At the end of its forward stroke, a pneumatic piston lands on this cushion. The piston's collar has a face 65 mm across with two flats 60 mm apart, and runs in a 70.5 mm bore. From the bore's end wall, which has a 55 mm hole in it, a groove 5.2 mm wide and 73 mm across is ready to hold the cushion; a 49.9 mm rod slides through the middle and mustn't rub. Normal load is 1.3 kN, but a fault in the cycle can put 10.5 kN on it. It has to go in by hand through the bore and stay there without glue, in air at up to 70 °C. The yearly need is 400.

The cushion must be soft enough to fold through a 70.5 mm bore, yet carry 10.5 kN. Polyurethane of about 95 Shore A does both. A flat ring can be turned and parted off from tube, with no mould.

The outside is 73 mm, so once it springs open it sits 1.25 mm behind the bore's edge all round. It is 5 mm thick in the 5.2 mm groove. The bore is 51.9 mm, which leaves 1 mm round the rod, and room for the ring to bulge inward.

Between the wall's hole and the collar's edge, 858 mm² is backed on both sides. That gives 1.5 MPa in normal use and 12 MPa in the fault case, where I expect it to give about 1 mm; this is to be tested.

The model, in FreeCAD:

```python
"""Front pad."""

import FreeCAD as App
import Part
from FreeCAD import Vector

FRONT_BORE = 70.5
PAD_T, PAD_LIP = 5, 1.25  # the pad is sprung into a groove, behind a lip
ROD_D = 49.9
FRONT_PAD = (ROD_D + 2, FRONT_BORE + 2 * PAD_LIP)


def ring(bore, outside, thickness):
    """A flat ring on z = 0."""
    return Part.makeCylinder(outside / 2, thickness).cut(Part.makeCylinder(bore / 2, thickness))


result = ring(*FRONT_PAD, PAD_T)
Part.show(result)
```
